Design the upper housing of a steering servo: it covers the gears, carries the shafts' upper ends and bolts the servo to a car. 3,000 a year; crashes and dust.

Datum: middle of the servo's base, x toward the output, z up.
- Metal case below: seam at z = 24, 41 x 20, with a 38.1 x 17.1 spigot 1 high, corners cut along x + y = 22.9. The spigot has a gap 6.6 long in each long side, centred on x = 3.2.
- Car: mounting face z = 27, four 4.8 holes on 48.5 x 10. The horn starts at z = 38.2.
- Output bearing 6 x 10 x 3, x = 10, z = 34.2 to 37.2; 210 N.
- Two flanged sleeves, 4 dia, at x = -0.5 and -8.9, bearing on z = 34.5 and ending at z = 36; 220 N.
- Output wheel: 16.8 dia, up to z = 30.4. Other gears turn about the sleeves' axes below z = 34.05; they are up to 13.9 dia below z = 24.9, and up to 13.44 dia above it.
- Its lug, 3 wide, reaches 7.1 from the axis, z = 30.4 to 33.7, and points along +x at neutral. Stop it at ±90° against 1.96 N m.
- Screws: M1.6 x 12 down at (3.2, ±8.5), ending at z = 20; 2 mm thread-forming up at (±18.2, ±7.7), ending at z = 31.5.
- Label: 12.2 x 15.2, 0.15 thick, let into the top at x = -4.7.

This shape combines ears, bosses and ribs, which suits moulding in PA6-GF30. Everything pulls along z. Most outside faces above z = 27 have 1° of draft, and the room's walls have 0.5°. Walls are 1.35 mm at the seam and the roof is 1.3 mm.

The upper gears, bearing and sleeves need more height than the rest, so a narrower cover rises 3 mm above a shoulder at z = 34. The bearing's pocket is 9.96 mm, a 0.04 mm press, inside a 12.2 mm boss. It is relieved over the inner ring, which must turn freely. Webs 0.9 mm thick tie the bosses together.

The stop lug hits with 1.96 N m / 6.15 mm = 320 N on 5.5 mm², or 58 MPa. The two 1.5 mm ribs that take it are braced against the columns around the M1.6 screws. Those columns are slimmer beside the output wheel, which leaves its teeth 0.2 mm of room.

The ears are 2.5 mm thick, each with a sloping rib 3 mm high at its root, where a crash bends it most.

CAD program (CadQuery, mm):

```python
"""Top case."""

import math
import cadquery as cq

BODY_L, BODY_W, BODY_R = 41, 20, 1.2
UPPER_SEAM = 24
SHOULDER_Z, COVER_Z, BOSS_Z = 34, 37, 38
WALL, ROOF = 1.35, 1.3
DRAFT, CORE_DRAFT = 1, 0.5
EDGE_R, COVER_EDGE_R = 0.3, 0.25
CEILING_Z = SHOULDER_Z - ROOF
LEAD_IN = 0.3
EARS_L, EAR_W, EAR_R = 55.5, 17, 2
EAR_Z, EAR_T = 27, 2.5
MOUNT_X, MOUNT_Y, MOUNT_D = 48.5, 10, 4.8
RIB_W, RIB_SETBACK = 1.3, 1
RIB_H = 3
OUTPUT_X = 10
COVER_W, CREST_X, CREST_R, CREST_CORNER_R = 18.2, -12, 3, 2
NOSE_X, NOSE_W = -18.6, 13.1
NOSE_H = 0.4
BOSS_D, BOSS_CHAMFER, BOSS_HOLE_D = 12.2, 0.5, 6.5
LABEL_X, LABEL_L, LABEL_W, LABEL_R = -4.7, 12.2, 15.2, 1
LABEL_T, LABEL_MARGIN = 0.15, 0.15
TOP_SCREW_X, TOP_SCREW_Y = 3.2, 8.5
SCALLOP_D, SCALLOP_MOUTH = 3.2, 2.2
SCALLOP_Z, COLUMN_D, COLUMN_FOOT_D = 32, 4.7, 4.4
SMALL_CLEAR_D = 1.8
CASE_SCREW_X = 18.2
CASE_SCREW_Y = 7.7
CASE_PILOT_D = 1.7
TOP_SCREWS = [(TOP_SCREW_X, side * TOP_SCREW_Y) for side in (1, -1)]
CASE_SCREWS = [(end * CASE_SCREW_X, side * CASE_SCREW_Y) for end in (1, -1) for side in (1, -1)]


class Stage:
    def __init__(self, module, pinion, wheel, width):
        self.module = module
        self.pinion = pinion
        self.wheel = wheel
        self.width = width

    @property
    def centres(self):
        return self.module * (self.pinion + self.wheel) / 2


STAGE_1 = Stage(0.3, 11, 45, 1)
STAGE_2 = Stage(0.3, 11, 45, 1.8)
STAGE_3 = Stage(0.4, 10, 32, 3.1)
STAGE_4 = Stage(0.5, 10, 32, 5.2)
CENTRE_X = OUTPUT_X - STAGE_4.centres
MOTOR_X = CENTRE_X - STAGE_1.centres
PINS = [(CENTRE_X, 0), (MOTOR_X, 0)]
PIN_TOP_Z = 35.9
HUB_H = 0.2
SLEEVE_D = 4
SLEEVE_PRESS = 0.04
SLEEVE_FLANGE_T = 0.3
SLEEVE_BOSS_D = 6.2
END_FLOAT, CASE_FLOAT, WEB_T = 0.1, 0.15, 0.9  # floats against metal and against the moulded case
DECK_Z = 21.5
GEAR_GAP = 0.35  # between faces that pass each other
FIRST_WHEEL_H = HUB_H + STAGE_1.width
SECOND_Z = DECK_Z + FIRST_WHEEL_H + GEAR_GAP
OUTPUT_Z = SECOND_Z + STAGE_2.width + GEAR_GAP
THIRD_Z = OUTPUT_Z + STAGE_4.width + GEAR_GAP
GEAR_TOP_Z = THIRD_Z + STAGE_3.width
PINION_TOP_Z = GEAR_TOP_Z + GEAR_GAP - CASE_FLOAT  # the pinions' ends meet the sleeves, and the third wheel passes clear of them
SLEEVE_Z = PINION_TOP_Z + CASE_FLOAT
INNER_BOSS_Z = SLEEVE_Z + SLEEVE_FLANGE_T
UPPER_BEARING_Z = GEAR_TOP_Z + GEAR_GAP
UPPER_BEARING = (6, 10, 3)
POCKET_PRESS = 0.04
RING_T = 0.5
LUG_W = 3
LUG_TOP_Z = 33.7
STOP_RIB_T, STOP_RIB_Y = 1.5, 4.9  # the upper bearing passes between the ribs
ROOM_R = 0.8
ROOM_DIAGONAL = 23  # x + y along the rooms' cut corners


def level(z, x=0):
    return cq.Workplane("XY", origin=(x, 0, z))


def room_corners():
    """Corners of the eight-sided room, which fits over the metal case's spigot."""
    x, y = BODY_L / 2 - WALL, BODY_W / 2 - WALL
    half = [(x, x - ROOM_DIAGONAL), (x, ROOM_DIAGONAL - x), (ROOM_DIAGONAL - y, y), (y - ROOM_DIAGONAL, y)]
    return half + [(-u, -v) for u, v in half]


def room_outline():
    corners = room_corners()
    return cq.Sketch().polygon(corners + corners[:1]).vertices().fillet(ROOM_R)


def cover_outline(inset=0.0):
    """The raised cover: round about the output, narrowing toward its nose."""
    half, nose, nose_half = COVER_W / 2 - inset, NOSE_X + inset, NOSE_W / 2 - inset * 0.7
    return (
        cq.Sketch()
        .segment((OUTPUT_X, half), (CREST_X, half))
        .segment((nose, nose_half))
        .segment((nose, -nose_half))
        .segment((CREST_X, -half))
        .segment((OUTPUT_X, -half))
        .arc((OUTPUT_X, -half), (OUTPUT_X + half, 0), (OUTPUT_X, half))
        .assemble()
        .vertices("not (<X or >X)")
        .fillet(CREST_CORNER_R)
    )


def above_slope(drop=0.0):
    """What lies above the cover's slope."""
    rise = (COVER_Z - SHOULDER_Z - NOSE_H) / (CREST_X - NOSE_X)
    crest, far = (CREST_X, COVER_Z - drop), -BODY_L / 2
    return (
        cq.Workplane("XZ")
        .polyline([(far, crest[1] - rise * (CREST_X - far)), crest, (BODY_L / 2, crest[1]), (BODY_L / 2, BOSS_Z), (far, BOSS_Z)])
        .close()
        .extrude(BODY_W, both=True)
        .edges(cq.selectors.NearestToPointSelector((crest[0], 0, crest[1])))
        .fillet(CREST_R - drop)
    )


def stop_outline():
    """The rib that the stop lug meets. It is tied to the wall, and braced against a screw's column in line with the blow."""
    face = OUTPUT_X - LUG_W / 2 - math.tan(math.radians(CORE_DRAFT)) * (LUG_TOP_Z - THIRD_Z)
    back, brace = face - STOP_RIB_T, STOP_RIB_Y + STOP_RIB_T
    corners = [
        (face, STOP_RIB_Y), (face, BODY_W / 2), (back, BODY_W / 2), (back, brace), (TOP_SCREW_X + STOP_RIB_T, brace),
        (TOP_SCREW_X, TOP_SCREW_Y), (TOP_SCREW_X, brace), (TOP_SCREW_X + STOP_RIB_T, STOP_RIB_Y)]
    return cq.Sketch().polygon(corners + corners[:1]).vertices().fillet(EDGE_R)


def turned(x, y, *points):
    """A turned piece about an upright axis, from (diameter, height) points."""
    return (
        cq.Workplane("XZ", origin=(x, y, 0))
        .polyline([(d / 2, z) for d, z in points])
        .close()
        .revolve(360, (0, 0), (0, 1))
    )


def drafted(outline, z0, z1, angle):
    """An outline drawn up from z0 to z1. It narrows on the way by the draft angle, or widens if that is negative."""
    return level(z0).placeSketch(outline).extrude(z1 - z0, taper=angle)


def drafted_circles(d, spots, z0, z1, angle):
    """Round pieces from z0 to z1, up or down, drafted in the same way."""
    length = abs(z1 - z0)
    end_r = d / 2 - length * math.tan(math.radians(angle))
    cone = cq.Solid.makeCone(d / 2, end_r, length, cq.Vector(0, 0, 0), cq.Vector(0, 0, math.copysign(1, z1 - z0)))
    return level(z0).pushPoints(spots).eachpoint(lambda loc: cone.moved(loc), True)


def rounded_rectangle(length, width, radius):
    return cq.Sketch().rect(length, width).vertices().fillet(radius)


def scallops():
    height = BOSS_Z - SCALLOP_Z
    flare = height * math.tan(math.radians(CORE_DRAFT))
    r, mouth = SCALLOP_D / 2, SCALLOP_MOUTH / 2
    origin = (TOP_SCREW_X, -TOP_SCREW_Y, SCALLOP_Z)
    seat = (
        cq.Workplane("YZ", origin=origin)
        .polyline([(0, 0), (-r, 0), (-r - flare, height), (0, height)])
        .close()
        .revolve(360, (0, 0), (0, 1))
    )
    opening = (
        cq.Workplane("XZ", origin=origin)
        .polyline([(-mouth, 0), (mouth, 0), (mouth + flare, height), (-mouth - flare, height)])
        .close()
        .extrude(SCALLOP_D)
    )
    return seat.union(opening).mirror("XZ", union=True)


def gear_cover():
    cover = (
        drafted(cover_outline(), SHOULDER_Z - EDGE_R, BOSS_Z - EDGE_R, DRAFT)
        .cut(above_slope())
        .cut(scallops())
    )
    # the crown's rim, without the two lines across the crest
    return (
        cover.faces()
        .filter(lambda face: face.normalAt().z > 0.5)
        .edges()
        .filter(lambda edge: abs(edge.Center().y) > 1 or abs(edge.Center().x - CREST_X) > 1)
        .fillet(COVER_EDGE_R)
    )


def mounting_ears():
    root, toe, top = BODY_L / 2 - EDGE_R, EARS_L / 2 - RIB_SETBACK, EAR_Z + EAR_T
    holes = level(EAR_Z).rarray(MOUNT_X, MOUNT_Y, 2, 2).circle(MOUNT_D / 2).extrude(EAR_T)
    ribs = (
        cq.Workplane("XZ")
        .polyline([(-toe, top), (toe, top), (root, top + RIB_H), (-root, top + RIB_H)])
        .close()
        .extrude(RIB_W / 2, both=True)
    )
    return (
        drafted(rounded_rectangle(EARS_L, EAR_W, EAR_R), EAR_Z, top, DRAFT)
        .faces(">Z")
        .edges()
        .fillet(EDGE_R)
        .cut(holes)
        .union(ribs)
    )


def gear_room():
    """The hollow of the top case."""
    attic = drafted(cover_outline(ROOF), CEILING_Z - ROOF, COVER_Z, CORE_DRAFT).cut(above_slope(ROOF))
    room = (
        drafted(room_outline(), UPPER_SEAM, CEILING_Z, CORE_DRAFT)
        .faces(">Z")
        .edges()
        .fillet(EDGE_R)
        .union(attic)
    )
    # columns round the top screws, slimmer beside the output wheel
    for d, z in ((COLUMN_FOOT_D, UPPER_SEAM), (COLUMN_D, THIRD_Z)):
        room = room.cut(drafted_circles(d, TOP_SCREWS, z, COVER_Z, -CORE_DRAFT))
    # bosses for the bearing and the sleeves, tied by webs
    boss_h = COVER_Z - INNER_BOSS_Z
    bosses = (
        level(INNER_BOSS_Z)
        .pushPoints([(OUTPUT_X, 0)])
        .circle(BOSS_D / 2)
        .extrude(boss_h)
        .pushPoints(PINS)
        .circle(SLEEVE_BOSS_D / 2)
        .extrude(boss_h)
        .pushPoints(PINS)
        .rect(WEB_T, COVER_W)
        .extrude(boss_h)
        .pushPoints([((MOTOR_X + OUTPUT_X) / 2, 0)])
        .rect(OUTPUT_X - MOTOR_X, WEB_T)
        .extrude(boss_h)
    )
    stops = drafted(stop_outline(), THIRD_Z, COVER_Z, -CORE_DRAFT).mirror("XZ", union=True)
    return room.cut(bosses).cut(stops)


case = (
    drafted(rounded_rectangle(BODY_L, BODY_W, BODY_R), EAR_Z, SHOULDER_Z, DRAFT)
    .faces(">Z")
    .edges()
    .fillet(EDGE_R)
    .union(level(UPPER_SEAM).placeSketch(rounded_rectangle(BODY_L, BODY_W, BODY_R)).extrude(EAR_Z - UPPER_SEAM))
    .cut(scallops())
    .union(gear_cover())
    .union(mounting_ears())
)

# output boss and label recess
boss = (
    drafted_circles(BOSS_D, [(OUTPUT_X, 0)], COVER_Z, BOSS_Z, DRAFT)
    .faces(">Z")
    .edges()
    .chamfer(BOSS_CHAMFER)
)
recess = (
    level(COVER_Z, LABEL_X)
    .placeSketch(rounded_rectangle(LABEL_L + 2 * LABEL_MARGIN, LABEL_W + 2 * LABEL_MARGIN, LABEL_R + LABEL_MARGIN))
    .extrude(-LABEL_T)
)
case = case.union(boss).cut(recess).cut(gear_room())

# bearing pocket, relieved over the inner ring
outside, top = UPPER_BEARING[1] - POCKET_PRESS, UPPER_BEARING_Z + UPPER_BEARING[2]
case = case.cut(turned(
    OUTPUT_X, 0,
    (0, INNER_BOSS_Z), (outside + 2 * LEAD_IN, INNER_BOSS_Z), (outside, INNER_BOSS_Z + LEAD_IN), (outside, top), (outside - 2 * RING_T, top),
    (outside - 2 * RING_T, top + END_FLOAT), (BOSS_HOLE_D, top + END_FLOAT), (BOSS_HOLE_D, BOSS_Z), (0, BOSS_Z)))

# seats of the pin sleeves
bore, top = SLEEVE_D - SLEEVE_PRESS, PIN_TOP_Z + CASE_FLOAT
for x, y in PINS:
    case = case.cut(turned(
        x, y, (0, INNER_BOSS_Z), (bore + LEAD_IN, INNER_BOSS_Z), (bore, INNER_BOSS_Z + LEAD_IN), (bore, top), (0, top)))

# screw holes
case = case.cut(drafted_circles(SMALL_CLEAR_D, TOP_SCREWS, SCALLOP_Z, UPPER_SEAM, -CORE_DRAFT))
case = case.cut(drafted_circles(CASE_PILOT_D, CASE_SCREWS, UPPER_SEAM, CEILING_Z, CORE_DRAFT))

result = case
```
